- Two push rods share one crank pin, so they run in planes 9 mm apart. Each drives a lever, and both levers lie in one plane. This part makes up the difference at one lever.
- Datum: the lever's face. The middle of the rod end's ball must stand 14 mm from it.
- The ball is 8 mm wide, with flat ends about 7.5 mm across.
- An M5 bolt passes through ball and part into the lever, and clamps them with about 5 kN.
- The rod may push sideways with 640 N if the mechanism jams.
- Sits inside a closed housing outdoors, where some damp gets in.
- Yearly need: 20.

Half the ball's width is 4 mm, so the part must be 14 − 4 = 10 mm long. A plain sleeve does the job: 9 mm outside, with a 5.2 mm hole that clears the M5 bolt.

The smallest contact is at the ball's flat, between 7.5 mm and the hole's chamfer at 5.8 mm. That is about 18 mm², so 5 kN gives some 275 MPa. C45 takes this without the ball sinking in, where mild steel would be marginal. The 9 mm outside gives the lever a wider face to bear on.

It is turned, drilled and parted off the bar in one chucking, which keeps the ends square to the hole. Chamfers of 0.3 mm remove burrs that would tilt the stack. Zinc plating deals with the damp.

CAD program (build123d, mm):

```python
"""Link spacer."""

from collections import namedtuple
from build123d import *

RodEnd = namedtuple("RodEnd", "eye width ball ball_w reach shank collar collar_l thread nose")
ROD_ENDS = {8: RodEnd(24, 9, 16, 12, 36, 13, 16, 5, 16, 11), 5: RodEnd(18, 6, 11, 8, 27, 9, 11, 4, 11, 7)}  # ISO 12240-4, series K
WASHER = {5: (5.3, 10, 1), 8: (8.4, 16, 1.6), 10: (10.5, 20, 2)}
LINK_SPACER_D, LINK_SPACER_L = 9, ROD_ENDS[5].ball_w + 2 * WASHER[5][2]


def plain_shaft(d, length, chamfer=1):
    return [(0, 0), (d - 2 * chamfer, 0), (d, chamfer), (d, length - chamfer), (d - 2 * chamfer, length), (0, length)]


def sleeve(d, hole, length, chamfer=0.3):
    return [(hole + 2 * chamfer, 0), *plain_shaft(d, length, chamfer)[1:-1], (hole + 2 * chamfer, length), (hole, length - chamfer), (hole, chamfer)]


profile = sleeve(LINK_SPACER_D, 5.2, LINK_SPACER_L)

with BuildPart() as part:
    with BuildSketch(Plane.XZ):
        with BuildLine():
            Polyline([(d / 2, z) for d, z in profile], close=True)
        make_face()
    revolve(axis=Axis.Z)

result = part.part
```
